- Fixed wall inside a shoulder actuator's oil chamber: it separates the two oil sides and stops the vane at both ends of its travel.
- Chamber: 56 across, 50 long. Shaft hub: 29 across.
- Angles run from −Y about the shaft axis. The vane is 8 thick, and its middle must stop at −92° and +52°.
- Oil enters through the chamber's wall at half length, 50° each side of +Y, and must reach the vane even when it lies on a stop.
- Two 6 mm dowels run through from end to end, radius 21.25, 30° each side of +Y.
- No oil may pass between the barrier and the turning hub.
- Pressure 6 MPa, which makes 86 N m.
- The left and right shoulders need mirrored travel.
- Twelve a year.

Since the wall must also be the stop, it fills all of the chamber that the vane doesn't sweep. Each flank lies parallel to the vane's face in its end position, so they meet flat.

The body therefore covers both oil ports. A channel in its back, 4 wide and 3 deep, leads from each port past the nearer flank. The vane's seal never crosses a port edge, and oil still reaches the vane on its stop.

It is milled from 7075-T6, 49.97 long and 55.95 across, and bedded in retaining compound. The torque alone loads each dowel with 86/0.0425 = 2.0 kN over two sections, or 36 MPa. Toward the hub it stays 0.1 clear; a 5 mm rubber cord in a 6.5 groove closes that gap, squeezed by 12%.

Channels, holes and groove are symmetrical about half length, but for a 0.3 lead-in at one end of each hole. The dowels' chamfered ends enter the plain end too, so the same piece turned over serves the other shoulder.

The model, in FreeCAD:

```python
"""Swing barrier."""

import math

import FreeCAD as App
import Part
from FreeCAD import Vector

LOW, HIGH = -30, 110  # shoulder swing
OVERTRAVEL = 2  # from the end of a vane's range to its stop
STOPS = (LOW - OVERTRAVEL, HIGH + OVERTRAVEL)
SIDES = {1: "left", -1: "right"}
Z = Vector(0, 0, 1)
LEAD_IN = 0.3

BORE, HUB, BLADE, PIN, CHANNEL, CORD, GROOVE, PORT = 56, 29, 8, 6, 3, 5, 6.5, 50
WIDTH = 50  # vane width
PIN_BEARING = 30
BARRIER_PLAY = 0.05
CHANNEL_W = 4
CHANNEL_END_D = 20
END_PLAY = 0.03
BARRIER_GAP = 0.1
CORD_SQUEEZE = 0.12
DOWEL_FIT = 0.02


def polar(r, angle):
    """The point at a radius and an angle from +X."""
    a = math.radians(angle)
    return Vector(r * math.cos(a), r * math.sin(a), 0)


def arc(start, middle, end):
    return Part.Arc(start, middle, end).toShape()


def barrier_pins(z):
    return [polar((BORE + HUB) / 4, 90 + s * PIN_BEARING) + Z * z for s in SIDES]


def barrier_seal_y(d):
    """The middle of the barrier's cord, or of its groove, from its diameter."""
    return HUB / 2 + (1 - CORD_SQUEEZE) * CORD - d / 2


def clocking():
    """How far the hub is set round on the shaft's hexagon, so that the vane sweeps the side away from the ports."""
    return 60 * round((LOW + HIGH) / 120)


def vane_stops():
    """The vane's angles from -Y at the barrier's two flanks."""
    return [angle - clocking() for angle in STOPS]


def channels():
    """The two channels in a barrier's back, each from its port past a flank: the radius of their middle line, and their angles from +X."""
    low, high = vane_stops()
    return BORE / 2 - CHANNEL + CHANNEL_END_D / 2, [(90 + PORT, 270 + low), (90 - PORT, high - 90)]


def sector_face():
    """The barrier's outline, with its flanks half a blade clear of the vane's middle plane."""
    low, high = vane_stops()
    outer = (BORE - BARRIER_PLAY) / 2
    inner = HUB / 2 + BARRIER_GAP
    right, left = high - 90, 270 + low
    outer_turn = math.degrees(math.asin(BLADE / 2 / outer))
    inner_turn = math.degrees(math.asin(BLADE / 2 / inner))

    # where the cord's groove opens into the hub's bore
    seal_y = barrier_seal_y(GROOVE)
    mouth_y = (inner**2 - (GROOVE / 2) ** 2 + seal_y**2) / (2 * seal_y)
    mouth = math.degrees(math.acos(mouth_y / inner))

    outer_right, outer_left = polar(outer, right + outer_turn), polar(outer, left - outer_turn)
    inner_right, inner_left = polar(inner, right + inner_turn), polar(inner, left - inner_turn)
    groove_right, groove_left = polar(inner, 90 - mouth), polar(inner, 90 + mouth)
    return Part.Face(Part.Wire([
        arc(outer_right, polar(outer, 90), outer_left),
        Part.LineSegment(outer_left, inner_left).toShape(),
        arc(inner_left, polar(inner, (left - inner_turn + 90 + mouth) / 2), groove_left),
        arc(groove_left, Vector(0, seal_y + GROOVE / 2, 0), groove_right),
        arc(groove_right, polar(inner, (right + inner_turn + 90 - mouth) / 2), inner_right),
        Part.LineSegment(inner_right, outer_right).toShape(),
    ]))


def channel_face(radius, start, end):
    """A round-ended slot along an arc about the origin."""
    start, end = min(start, end), max(start, end)
    r = CHANNEL_END_D / 2
    middle = (start + end) / 2
    return Part.Face(Part.Wire([
        arc(polar(radius + r, start), polar(radius + r, middle), polar(radius + r, end)),
        arc(polar(radius + r, end), polar(radius, end) + polar(r, end + 90), polar(radius - r, end)),
        arc(polar(radius - r, end), polar(radius - r, middle), polar(radius - r, start)),
        arc(polar(radius - r, start), polar(radius, start) + polar(r, start - 90), polar(radius + r, start)),
    ]))


def barrier():
    """But for the holes' lead-ins it is the same on both faces, and is turned over for the other hand."""
    height = WIDTH - END_PLAY
    sector = sector_face().extrude(Z * height).translated(Z * (-height / 2))

    radius, spans = channels()
    for start, end in spans:
        slot = channel_face(radius, start, end).extrude(Z * CHANNEL_W)
        sector = sector.cut(slot.translated(Z * (-CHANNEL_W / 2)))

    r = (PIN + DOWEL_FIT) / 2
    for spot in barrier_pins(height / 2):
        sector = sector.cut(Part.makeCylinder(r, height + 1, spot + Z * 0.5, -Z))
        sector = sector.cut(Part.makeCone(r + LEAD_IN, r, LEAD_IN, spot, -Z))
    return sector.removeSplitter()


result = barrier()
Part.show(result)
```
